- Two of these close the round base of a robot, left and right, and guard the moving cable chain inside.
- Datum: base axis, heights from the sole, angles from the front.
- Front post: outer face at radius 395, about 6.7° to each side of 0° at its narrowest screw.
- Rear wall: outer face at radius 395, beginning near 140°. Electrical boxes occupy it beyond 160°.
- Threads: M6 at 2.7° and 145.7°, at heights 175, 290 and 405.
- Cable trough inside: reaches radius 374, from height 120 up to 455.
- Legs of the base: up to height 120, about flush with radius 395.
- A turning disc starts at height 475. A gauge pin hangs from it down to height 459, reaches out to radius 393.5 and goes round with it.
- Must come off for service with the robot standing. 2,400 a year.

Each cover is one curved sheet of DC01, 1.9 mm thick, rolled to an inner radius of 395 so that it lies on the post and the rear wall. It leaves 21 mm to the trough inside.

It spans 148°, from 0.2° to 148.2°. That is less than half a circle, so it goes on and comes off straight from the side without being spread, and it ends before the boxes. The two covers meet on the front post with a gap of about 3 mm.

In height it runs from 95 to 466. It overlaps the legs by 25 mm and stays 9 mm below the turning disc; that slot is not sealed. The disc's gauge pin passes 1.5 mm inside the cover's top edge, so the sheet must be rolled true: screwed on, that edge may bow in by 1 mm at most. Three 6.6 mm holes near each end take the M6 screws.

The flat blank, about 1,023 x 371 mm, is laser-cut with its holes and then rolled. A pressing tool would not pay for a plain cylinder at 2,400 a year.

The part in build123d (millimetres):

```python
"""Base cover. Its middle is drawn on +x; on the robot it is turned 74.2 degrees from the front, to the left or right. z is the height from the sole."""

import math
from collections import defaultdict, namedtuple
from build123d import *

X = Vector(1, 0, 0)
Z = Vector(0, 0, 1)
HERE = Location()
CUT = Mode.SUBTRACT
LEAD = 0.8  # lead-in chamfers
PITCH = {3: 0.5, 4: 0.7, 5: 0.8, 6: 1, 8: 1.25, 10: 1.5, 12: 1.75, 16: 2, 20: 2.5, 24: 3}
CLEAR = {3: 3.4, 4: 4.5, 5: 5.5, 6: 6.6, 8: 9, 10: 11, 12: 13.5, 16: 17.5, 24: 26}
COUNTERSINK = 11.2  # ISO 10642 M5
PORT_PITCH = 1.5
NOTCH_DEEP = 1.5
COVER_R, COVER_T, COVER_Z, COVER_ARC = 395, 1.9, (95, 466), 148
COVER_SCREW_Z, COVER_EDGE = (175, 290, 405), 2.5


def on(origin, normal, x=None):
    """A place whose z points along normal."""
    return Location(Plane(origin, x_dir=x or (Z if abs(normal.X) > 0.9 else X), z_dir=normal))


def polar(r, angle):
    return r * math.cos(math.radians(angle)), r * math.sin(math.radians(angle))


def radial(angle, r, z):
    """A place on an upright cylinder, facing out."""
    return on((*polar(r, angle), z), Vector(*polar(1, angle)), Z)


def outline(points, at=HERE):
    """A closed sketch; a third number rounds that corner."""
    with BuildSketch() as sketch:
        with BuildLine():
            Polyline(*[p[:2] for p in points], close=True)
        make_face()
        for p in points:
            if len(p) > 2:
                fillet(sketch.vertices().sort_by_distance((*p[:2], 0))[0], p[2])
    return sketch.face().moved(at)


def oblong(w, h, r, at=HERE):
    with BuildSketch() as sketch:
        if w == h == 2 * r:
            Circle(r)
        elif h == 2 * r:
            SlotOverall(w, h)
        else:
            RectangleRounded(w, h, r)
    return sketch.face().moved(at)


def curved_bar(w, corner, middle, arc, reach, at=HERE):
    """A piece of a ring, about +x. Its ends are parallel to the radii at +-arc, and lie reach beyond them."""
    with BuildSketch() as bar:
        Circle(middle + w / 2)
        Circle(middle - w / 2, mode=CUT)
        add(outline([(0, 0), polar(4 * middle, -arc), (4 * middle, 0), polar(4 * middle, arc)], Pos(-reach / math.sin(math.radians(arc)), 0)), mode=Mode.INTERSECT)
        fillet([v for v in bar.vertices() if abs(v.Y) > 1], corner)
    return bar.face().moved(at)


def half_section(profile, at=HERE):
    """(diameter, z) corners, ready to be revolved."""
    return outline([(p[0] / 2, *p[1:]) for p in profile], at * Location(Plane.XZ))


def spin(profile, at=HERE, mode=Mode.ADD):
    revolve(half_section(profile, at), Axis(at.position, Plane(at).z_dir), mode=mode)


def tube(outer, inner, z0, z1):
    return [(inner, z0), (outer, z0), (outer, z1), (inner, z1)]


Drilled = namedtuple("Drilled", "at d depth kind above", defaults=("drill", 0))
Milled = namedtuple("Milled", "at w above band mouth h r", defaults=(0, 0, 0, 0))
Curved = namedtuple("Curved", "at bar above")
Notch = namedtuple("Notch", "at length")


def drilled(places, d, depth, kind="drill", above=0):
    return [Drilled(at, d, depth, kind, above) for at in places]


def tap_pitch(m, kind="tap"):
    return PORT_PITCH if kind == "port" else PITCH[m]


def tap_drill(m, kind="tap"):
    return round(m - tap_pitch(m, kind) + 0.01, 1)


def pilot_hole(d, depth, kind):
    """Diameter and depth of what the drill makes before a tap or reamer follows."""
    if kind in ("tap", "port"):
        return tap_drill(d, kind), depth + 3 * tap_pitch(d, kind)
    return (round(2 * d - 1) / 2 if d > 13 else round(d - 0.2, 1), depth + 2 * (kind == "ream")) if kind in ("ream", "fit") else (d, depth)


def cutter(feature):
    """The room that a feature takes out of its piece."""
    with BuildPart() as room:
        if isinstance(feature, Milled):
            _, w, above, _, mouth, h, r = feature
            if h:
                extrude(oblong(w, h, r), above)
            else:
                spin([(0, 0), (w, 0), *([(w, mouth - LEAD), (w + 2 * LEAD, mouth), (w + 2 * LEAD, mouth + 0.01)] if mouth else [(w, above)]), (0, mouth + 0.01 if mouth else above)])
        elif isinstance(feature, Curved):
            extrude(curved_bar(*feature.bar), feature.above, dir=Z)
        elif isinstance(feature, Notch):
            extrude(outline([(0, -NOTCH_DEEP), (2 * NOTCH_DEEP, NOTCH_DEEP), (-2 * NOTCH_DEEP, NOTCH_DEEP)], Location(Plane.YZ)), feature.length / 2, both=True)
        else:
            _, d, depth, kind, above = feature
            core, end = pilot_hole(d, depth, kind)
            point = 0 if kind == "flat" else core / 2 / math.tan(math.radians(70))
            mouth = [(COUNTERSINK, above), (d, above - (COUNTERSINK - d) / 2)] if kind == "sink" else [(d, above)]
            spin([(0, above), *mouth, (d, -depth), *([(core, -depth), (core, -end)] if end != depth else []), (0, -end - point)])
    return room.part


def machine(features):
    """Cuts features of one size together, in the order listed."""
    sizes = defaultdict(list)
    for feature in features:
        sizes[type(feature)(None, *feature[1:])].append(feature.at)
    for feature, places in sizes.items():
        room = cutter(feature)
        add([room.moved(at) for at in places], mode=CUT)


def sector(profile, angle, arc, mode=Mode.ADD):
    revolve(half_section(profile, Rot(0, 0, angle - arc / 2)), Axis.Z, arc, mode=mode)


with BuildPart() as cover:
    sector(tube(2 * (COVER_R + COVER_T), 2 * COVER_R, *COVER_Z), 0, COVER_ARC)
    machine(drilled([radial(side * (COVER_ARC / 2 - COVER_EDGE), COVER_R, z) for side in (-1, 1) for z in COVER_SCREW_Z], CLEAR[6], 1, "flat", 4))

result = cover.part
```
